If the base joint of our robot overruns, a steel dog on the turning column has to hit something solid. Design that block. It stands on a steel base plate 30 mm thick; datum is the plate's top and the joint's vertical axis.

The dog is 56 mm wide, sweeps between 348 and 378 mm from the axis, and starts 14 mm above the plate. It comes from either side, and normal travel ends with its middle 30° from the block's. On each side a crush tube takes the blow: 32 mm across, 100 mm long, with an M8 stud of 12 mm. It pushes back with 42 kN while it shortens by 68 mm, and only works if it is hit squarely. Crushed tubes are replaced on site. A sheet-metal ring of 340 mm radius stands just inside; the plate ends at 460 mm. 150 a year.

A tube that is hit askew folds sideways, so its direction decides the shape. The dog moves on an arc and meets the tube at about 28°, then crushes it by some 11°. A tube laid square to a radius at 20° follows that path closely. I therefore turn both faces by 20°, and the block becomes a wedge: 87 mm wide at 345 mm radius and 145 mm at 425 mm.

It is flame-cut from 50 mm S235, as thick plate needs no further shaping. The M8 threads sit 34 mm up and are 14 mm deep for the 12 mm stud. The tube then spans 18 to 50 mm, all of it above the dog's lower edge and backed by the block. In a 45 mm block with the threads 28 mm up, it would reach down to 12 mm, and its lowest 2 mm would pass under the dog and not be hit. Across, the dog is only 30 mm thick against the tube's 32 mm and misses up to 3 mm of its rim. The block can't cure that, so I ask the tube's designer for a 6 mm steel end plate, within the 100 mm, that carries the blow to the whole rim; it leaves 94 mm of tube for the 68 mm of crush. The model below shows neither the tube nor its end plate. A crushed tube simply unscrews.

Two M16 bolts at 400 mm radius, 64 mm apart, hold the block. In grade 10.9 each bears over 90 kN in shear, so even one alone would carry the 42 kN. The inner edge clears the sheet ring by 5 mm.

The model, in OpenSCAD:

```openscad
// Stop block.

$fn = 96;
eps = 0.01;

PITCH = 1.25;  // M8, ISO 261
CLEAR = 17.5;  // M16, ISO 273, medium
STOP_TURN = 20;
STOP_FACE = -77;
STOP_BLOCK_H = 50;  // backs the whole crush tube, which spans 18 to 50
STOP_BLOCK_X = [345, 425];
STOP_BLOCK_R = 3;
STOP_HOLES_X = 400;
STOP_HOLES_PITCH = 64;
STOP_BUFFER_TAP = [362, 34];  // x, z on the turned face
STOP_BUFFER_TAP_D = 8;
STOP_BUFFER_TAP_DEPTH = 14;

// Half the width of the block at x, where its turned faces run.
function half_width(x) = (STOP_FACE + x * sin(STOP_TURN)) / cos(STOP_TURN);

module outline() {
    a = STOP_BLOCK_X[0];
    b = STOP_BLOCK_X[1];
    offset(r = STOP_BLOCK_R) offset(delta = -STOP_BLOCK_R)
        polygon([
            [a, -half_width(a)],
            [b, -half_width(b)],
            [b, half_width(b)],
            [a, half_width(a)]
        ]);
}

// Threads are plain at their major diameter; a blind one is drilled three pitches deeper.
module tap(d, depth, pitch) {
    translate([0, 0, -depth])
        cylinder(d = d, h = depth + eps);
    translate([0, 0, -depth - 3 * pitch])
        cylinder(d = d - pitch, h = depth + 3 * pitch);
}

difference() {
    linear_extrude(height = STOP_BLOCK_H) outline();

    for (s = [-1, 1]) {
        translate([STOP_HOLES_X, s * STOP_HOLES_PITCH / 2, -eps])
            cylinder(d = CLEAR, h = STOP_BLOCK_H + 2 * eps);

        rotate([0, 0, s * STOP_TURN])
            translate([STOP_BUFFER_TAP[0], s * STOP_FACE, STOP_BUFFER_TAP[1]])
                rotate([-90 * s, 0, 0])
                    tap(STOP_BUFFER_TAP_D, STOP_BUFFER_TAP_DEPTH, PITCH);
    }
}
```
